Design the yoke that carries a load-bearing exoskeleton's weight round the wearer's boot, from one pivot in front of the shin to two beside the ankle. From the middle of the ankle axis: the front pivot is a 20 mm journal, 148 mm up and pointing fore and aft, behind which a 1 mm washer lies on a face 54.5 mm ahead. A 44 mm cap on a 2 mm washer closes its front. The 8 mm ankle pins stand in round recesses of 49 mm, between faces 50 and 58 mm out. A 6 mm dowel, 16.5 mm above the journal and reaching 59.5 mm ahead, must stop the roll at 15° each way under 25 N m. An 8 mm stud 14.5 mm behind each ankle pin stops the foot at 30° up and 40° down. The boot between is 84 mm wide. It takes 1.1 kN in wet sand; 400 a year.

The load turns from the front to both sides, so the yoke is a twisted arch. Milled, it would need a block of about 120 × 90 × 200 mm, nearly 6 kg of aluminium. At 400 a year I have it investment cast in A356 and machine only the three bush seats.

Oval sections run from 56 × 10 mm at the crown to 36 × 5 mm in the legs. The hub is 6 mm thick, with a 22 mm bore for a dry bush and a recess in which the cap lies about flush.

The stops are cast slots. The dowel reaches 3.8 mm into the hub, so at 25 N m it presses with 1.5 kN on 6 × 3.8 mm, or 66 MPa. Each eye is 4 mm thick in its 8 mm space, which leaves room for a bush flange and for the casting's spread in width.

The model, in build123d:

```python
"""Ankle fork. The origin is level with the front pivot, 148 mm above the middle of the ankle axis; -y is ahead and +z up."""

import math
from build123d import *

FORK_DROP = 148                              # ankle roll axis above the ankle pivots
ROLL_RANGE = (-15, 15)
ANKLE_RANGE = (-40, 30)
SHEET = 1.5
PLATE = 4
FLANGE = 1
END_PLAY = 0.2
LEAD_IN = 0.5
SEAT_LEAD = 0.3
STOP_D, STOP_R, STOP_PLAY = 6, 16.5, 0.3     # stop dowels and their arc slots
STUD_D = 8
PIN_D = 8
ROLL_D = 20
BUSH_D = PIN_D + 2
ROLL_BUSH_D = ROLL_D + 2
CAP_D = 44
SHIN_WAIST = (-58, 14, 28, 25)
DOUBLER_T = 2
ADJUSTER_Y = SHIN_WAIST[0] + SHEET + DOUBLER_T
FORK_Y, FORK_HUB = ADJUSTER_Y - FLANGE - END_PLAY, 6         # inner face and thickness of the fork's hub
SEAT_X = 58
ANKLE_BLOCK = 12
ANKLE_X = SEAT_X - ANKLE_BLOCK
ANKLE_FLOAT = 0.8                            # on either side of each eye: it takes up the widths of casting and stirrup
FORK_X, FORK_EYE, FORK_FLAT, ANKLE_STOP_R = ANKLE_X + PLATE + FLANGE + ANKLE_FLOAT, 21.5, 26, 14.5
FORK_ROWS = [(0, -63, 0, 0, 56, 10, 0), (22, -61, -3, 20, 52, 9, 8), (41, -48, -15, 42, 45, 7.5, 38), (53, -27, -39, 66, 42, 6.5, 68),
             (56, -8, -68, 85, 40, 5.5, 86), (55, 0, -100, 90, 38, 5, 90), (54, 0, -138, 90, 36, 5, 90)]


def polar(r, degrees):
    return r * math.cos(math.radians(degrees)), r * math.sin(math.radians(degrees))


def outline(corners):
    """A face from corners (x, y, radius)."""
    edges, ends = [], []
    for k, (x, y, r) in enumerate(corners):
        p = Vector(x, y)
        a, b = ((Vector(*corners[(k + i) % len(corners)][:2]) - p).normalized() for i in (-1, 1))
        half = math.radians(a.get_angle(b)) / 2
        ends.append((p + a * (r / math.tan(half)), p + b * (r / math.tan(half))))
        if r:
            edges.append(Edge.make_three_point_arc(ends[-1][0], p + (a + b).normalized() * (r / math.sin(half) - r), ends[-1][1]))
    edges += [Edge.make_line(p[1], q[0]) for p, q in zip(ends, ends[1:] + ends[:1])]
    face = Face(Wire(edges))
    return face if face.normal_at().Z > 0 else -face


def arc_slot(r, start, end, width):
    with BuildSketch() as slot:
        SlotArc(Edge.make_three_point_arc(*(polar(r, a) for a in (start, (start + end) / 2, end))), width)
    return slot.sketch


def stop_slot(r, start, end, d=STOP_D, play=STOP_PLAY):
    """The slot in which a dowel on radius r meets the ends at these two angles."""
    inset = math.degrees(play / 2 / r)
    return arc_slot(r, start + inset, end - inset, d + play)


def bore(d, start, way, depth):
    """Cuts a round hole into the part that is being built."""
    add(Solid.make_cylinder(d / 2, depth, Plane(start, z_dir=way)), mode=Mode.SUBTRACT)


def lead_in(d, mouth, way, size=LEAD_IN):
    add(Solid.make_cone(d / 2 + size, d / 2, size, Plane(mouth, z_dir=way)), mode=Mode.SUBTRACT)


def turned(profile):
    """A round piece from its half section (radius, z)."""
    with BuildPart() as part:
        with BuildSketch(Plane.XZ):
            add(outline([(*p, 0)[:3] for p in profile]))
        revolve(axis=Axis.Z)
    return part.part


FORK_BORES = [(ROLL_BUSH_D, (0, FORK_Y - FORK_HUB, 0), (0, 1, 0), FORK_HUB),       # size, outer mouth, way, length
              *((BUSH_D, (s * (FORK_X + PLATE), 0, -FORK_DROP), (-s, 0, 0), PLATE) for s in (1, -1))]
FORK_SECTIONS = [(-x, y, z, -arch, *sizes) for x, y, z, arch, *sizes in FORK_ROWS[:0:-1]] + FORK_ROWS


def fork_arch():
    """One smooth skin through the oval sections, a quarter of the way round at a time."""
    frame = [(1, 0), (1, 1), (0, 1), (-1, 1), (-1, 0), (-1, -1), (0, -1), (1, -1), (1, 0)]
    rings = [[(Pos(x, y, z) * Rot(0, arch - 90, twist) * Pos((u - v) * width / math.sqrt(8), (u + v) * thick / math.sqrt(8))).position for u, v in frame]
             for x, y, z, arch, width, thick, twist in FORK_SECTIONS]
    steps = [math.dist(a[:3], b[:3]) for a, b in zip(FORK_SECTIONS, FORK_SECTIONS[1:])]
    slopes = [[(q - p) / (h0 + h1) for p, q in zip(a, b)] for a, b, h0, h1 in zip(rings[:1] + rings, rings[1:] + rings[-1:], [0, *steps], [*steps, 0])]
    faces, weights = [], [[1, math.sqrt(0.5), 1]] * 4
    for k, h in enumerate(steps):
        net = [[p + s * (way * h / 3) for p, s in zip(rings[i], slopes[i])] for i, way in ((k, 0), (k, 1), (k + 1, -1), (k + 1, 0))]
        faces += [Face.make_bezier_surface([ring[i:i + 3] for ring in net], weights) for i in (0, 2, 4, 6)]
    ends = [Face(Wire([Edge.make_bezier(*ring[i:i + 3], weights=weights[0]) for i in (0, 2, 4, 6)])) for ring in (rings[0], rings[-1])]
    solid = Solid(Shell(faces + ends)).fix()
    return solid if solid.volume > 0 else Solid(solid.wrapped.Reversed())


def fork_eye_plane(s):
    """The inner face of the eye on side s."""
    return Plane.YZ.offset(s * FORK_X).shift_origin((s * FORK_X, 0, -FORK_DROP))


def ankle_stop_slot():
    return stop_slot(ANKLE_STOP_R, -ANKLE_RANGE[1], -ANKLE_RANGE[0], STUD_D, 0.6)


def fork_recess():
    r = CAP_D / 2 + 1
    return Plane.XZ.offset(FORK_HUB - FORK_Y) * turned([(0, 0), (r, 0, 1), (r, 10), (0, 10)])


def ankle_fork_casting():
    roll_slot, ankle_slot, recess = stop_slot(STOP_R, 90 + ROLL_RANGE[0], 90 + ROLL_RANGE[1], play=0.6), ankle_stop_slot(), fork_recess()
    with BuildPart() as part:
        add(fork_arch())
        with BuildSketch(Plane.XZ.offset(-FORK_Y)):          # the hub's thrust face, and the recess in which the cap lies flush
            Circle(CAP_D / 2)
        extrude(amount=FORK_HUB + 1)
        fillet(part.edges(Select.NEW), 1)
        add(recess, mode=Mode.SUBTRACT)
        extrude(Plane.XZ * roll_slot, amount=100, mode=Mode.SUBTRACT)
        for s in (1, -1):
            with Locations((s * (FORK_X + PLATE / 2), 0, -FORK_DROP)):
                Cylinder(FORK_EYE, 2 * PLATE, rotation=(0, 90, 0))
                with Locations((PLATE, 0, 0), (-PLATE, 0, 0)):
                    Box(PLATE, 2 * FORK_FLAT, 2 * FORK_FLAT, mode=Mode.SUBTRACT)
            extrude(fork_eye_plane(s) * ankle_slot, amount=s * PLATE, mode=Mode.SUBTRACT)
    return part.part


casting = ankle_fork_casting()
with BuildPart() as part:
    add(casting)
    for d, mouth, way, length in FORK_BORES:
        bore(d, mouth, way, length)
        lead_in(d, mouth, way, SEAT_LEAD)
        lead_in(d, Vector(mouth) + Vector(way) * length, -Vector(way), SEAT_LEAD)

result = part.part
```
